This part stays on a drone's propeller and joins it to the motor's hub by a push and a twist. Heights are from the hub's foot.
- Hub: its top is at 15 mm and its ceiling at 12 mm. The opening between them is a 10.3 mm circle with a slot of 18.3 x 4.3 mm across it. Below, a sprung plate pushes up on whatever stands at 9.3 mm.
- Once twisted, the part is driven about 8.5 mm from the axis, on both sides.
- An O-ring of 10 x 1.5 mm lies in a 45 degree cone at the hub's top, 13.7 mm wide, and must be squeezed to centre the propeller. It is stretched on from below.
- Propeller: 22 mm root, 4 mm bore for an M4 screw, and two 3 mm holes 12 mm apart.
- Loads: 26 N of lift and 0.7 N m.
- It must not enter a hub with a slot of 16.3 x 6.3 mm.
- Salt water; 4,000 a year.

Torque sets the lugs. At 0.7 N m each takes 0.7/(2 x 0.0085) = 41 N, about 4 mm out from the stem. On a section 4 mm wide and 2.7 mm high that is 23 MPa. Its half of the lift, 13 N, adds at most 11 MPa at the corners. Moulded nylon with 30% glass carries both.

The lugs measure 18 mm over their tips. They pass the right slot, but are longer than the other one's 17.5 mm diagonal. Stem and lugs have a rounded lead-in of 18 degrees, so the O-ring isn't cut as it is stretched over them.

The 22 mm flange sits 0.2 mm above the hub. This leaves room to press the lugs off the ceiling while twisting, and the flange squeezes the ring into its cone. Two windows in the flange let the mould form the lugs' tops without slides. Pegs of 2.9 mm drive the propeller, and a 5 mm hole takes a heat-set M4 insert, since a thread in plastic would wear.

The part in build123d (millimetres):

```python
"""Adapter CCW."""

import math
from build123d import *

def tan(a):
    return math.tan(math.radians(a))


UP = (Align.CENTER, Align.CENTER, Align.MIN)
SIDES = (-1, 1)
SHUT_OFF = 3
HUB_H = 15
HUB_TOP = 3
STEM_D = 10
LUG_T = 2.7
LUG_PLAY = 0.2
RING_LEAD = (1.5, 18, 0.6)  # length, angle and edge radius of its lead-in (ISO 3601-2)
INSERT_D, INSERT_L = 5, 6  # M4 heat-set insert
LUGS = {1: (4, 9, 57.5), -1: (6, 8, 51.5)}  # by spin: width, reach, locking turn; neither passes the other's notch
FLANGE_D, FLANGE_T = 22, 2.5
PROP_PEGS = 12


def level(part, height, axis=Axis.Z):
    """The edges that lie flat at a height along an axis."""
    return [e for e in part.edges() if all(abs((e @ t).dot(axis.direction) - height) < 0.01 for t in (0, 0.3, 0.6, 1))]


CEILING = HUB_H - HUB_TOP
LUG_LOW = CEILING - LUG_T  # the spring presses the latch on the stem, and so the lugs on the ceiling, with 8 N
FLANGE_Z = HUB_H + LUG_PLAY  # room to press the lugs off the ceiling while they are twisted


def lug_windows(spin):
    with BuildPart() as windows:  # through the flange over the lugs
        with BuildSketch(Plane.XY.offset(CEILING)):
            Rectangle(2 * LUGS[spin][1] + 0.4, LUGS[spin][0] + 0.4)
        extrude(amount=FLANGE_Z + FLANGE_T - CEILING, taper=-SHUT_OFF)
    return windows.part


def ring_lead(half, top):
    """Half the outline of the stem or its lugs, with the rounded lead-in over which the O-ring is stretched."""
    length, angle, radius = RING_LEAD
    with BuildSketch() as outline:
        Polygon((0, LUG_LOW), (half - length * tan(angle), LUG_LOW), (half, LUG_LOW + length), (half, top), (0, top), align=None)
        fillet([v for v in outline.vertices() if v.X > 1 and v.Y < CEILING - 1], radius)
    return outline.sketch


spin = 1

width, reach, _ = LUGS[spin]
top = FLANGE_Z + FLANGE_T
with BuildPart() as stem:
    with BuildSketch(Plane.XZ):
        add(ring_lead(STEM_D / 2, top))
    revolve(axis=Axis.Z)
with BuildPart() as lugs:
    with BuildSketch(Plane.XZ):
        add(ring_lead(reach, CEILING))
        mirror(about=Plane.YZ)
    extrude(amount=width / 2, both=True)
    fillet([e for e in lugs.faces().filter_by(Axis.Y).edges() if e not in level(lugs, CEILING)], 0.5)
with BuildPart() as adapter:
    with BuildSketch(Plane.XY.offset(FLANGE_Z)):
        Circle(FLANGE_D / 2)
    extrude(amount=FLANGE_T)
    add(lug_windows(spin), mode=Mode.SUBTRACT)
    add([stem.part, lugs.part])
    with Locations(*[(0, side * PROP_PEGS / 2, top) for side in SIDES]):  # pegs that drive the propeller
        Cylinder(1.45, 3, align=UP)
    with Locations((0, 0, top)):
        Hole(INSERT_D / 2, INSERT_L + 1)

result = adapter.part
```
